Three rubber grommets, for a brake hose and two sensor leads, have to be held beside a suspension strut. They snap in sideways, so that the brake line stays closed when the strut is changed.

The plate sits on a post with a tongue 8 mm across its flats, 12 mm long and 2.5 mm high, clamped by an M6 screw and a 12 mm washer. From the post's axis, with x along the strut and y across it, square to the flats' spacing, the grommet centres are: 17 mm neck at (12.5, 35.5); 11.5 mm neck at (33.5, 26.5); 7 mm neck at (-8, 29). The flats are spaced along x. The fitter must be able to turn the plate half round on the post. Expect salt, stone chips and constant small movement of the rubber. We need 4,000 a year.

Everything lies in one plane, so this is a flat plate: 3 mm S355, laser cut, which needs no tool at this number. At 3 mm it stands 0.5 mm above the tongue, and the washer can clamp it.

Each grommet sits in a round notch with a narrower mouth: 13.8 mm for the 17 mm neck (cut at 13, then opened by the rounding of its short lips), 10 for 11.5 and 6 for 7. The rubber squeezes in and stays.

The post's seat is a fork 8.2 mm wide, open at one side through a 10 mm mouth. With the screw slackened the plate slides off, turns half round and slides on again. The washer overlaps the fork by 1.9 mm on each side.

The outline follows the notches. Five of its corners have 6 mm radius and the outward corners at least 1 mm. The plate is tumbled before zinc plating, so that no edge cuts a grommet.

The part in OpenSCAD (millimetres):

```openscad
// Hose plate. Notches for the grommets of brake hose, speed sensor and wear sensor, and a fork for the boss's tongue.

$fn = 96;

HOSE_T = 3;
HOSE_OUTLINE = [[-9.5, -5], [8, -6], [9.5, 5], [41, 17], [44.5, 34], [31, 36], [26, 44], [13, 35], [5, 44], [-0.5, 47], [-2.5, 37.5], [-15, 35.5], [-16.5, 24], [-5.5, 18.5]];
HOSE_NOTCHES = [[12.5, 35.5, 17, 13, 80], [33.5, 26.5, 11.5, 10, 70], [-8, 29, 7, 6, 185], [0, -6, 10, 10, 270]]; // x, y, seat, mouth, direction
HOSE_BLENDS = [2, 3, 6, 10, 13]; // corners of the outline that are well rounded
HOSE_BLEND_R = 6;
HOSE_CORNER = 1;
BOSS_D = 12;
TONGUE_W = 8;
TONGUE_PLAY = 0.2;

function unit(v) = v / norm(v);

// arc of radius r that rounds the corner p between its neighbours a and b
function blend(a, p, b, r, steps = $fn / 4) =
    let (
        u = unit(a - p),
        v = unit(b - p),
        half = acos(u * v) / 2,
        inward = unit(u + v),
        centre = p + inward * r / sin(half),
        middle = atan2(-inward[1], -inward[0]),
        turn = sign(cross(p - a, b - p)) * (90 - half)
    )
    [for (i = [0 : steps])
        let (angle = middle + turn * (2 * i / steps - 1))
        centre + r * [cos(angle), sin(angle)]];

module plate() {
    n = len(HOSE_OUTLINE);
    polygon([
        for (k = [0 : n - 1])
            let (p = HOSE_OUTLINE[k])
            each len(search(k, HOSE_BLENDS)) > 0
                ? blend(HOSE_OUTLINE[(k + n - 1) % n], p, HOSE_OUTLINE[(k + 1) % n], HOSE_BLEND_R)
                : [p]
    ]);
}

module notch(seat, mouth) {
    circle(d = seat);
    translate([0, -mouth / 2])
        square([15, mouth]);
}

module tongue() {
    offset(r = 1)
        offset(delta = -1)
            square([TONGUE_W + TONGUE_PLAY, BOSS_D + TONGUE_PLAY], center = true);
}

linear_extrude(HOSE_T)
    // offset in and out again: rounds the outer corners
    offset(r = HOSE_CORNER)
        offset(delta = -HOSE_CORNER)
            difference() {
                plate();

                for (h = HOSE_NOTCHES)
                    translate([h[0], h[1]])
                        rotate(h[4])
                            notch(h[2], h[3]);

                tongue();
            }
```
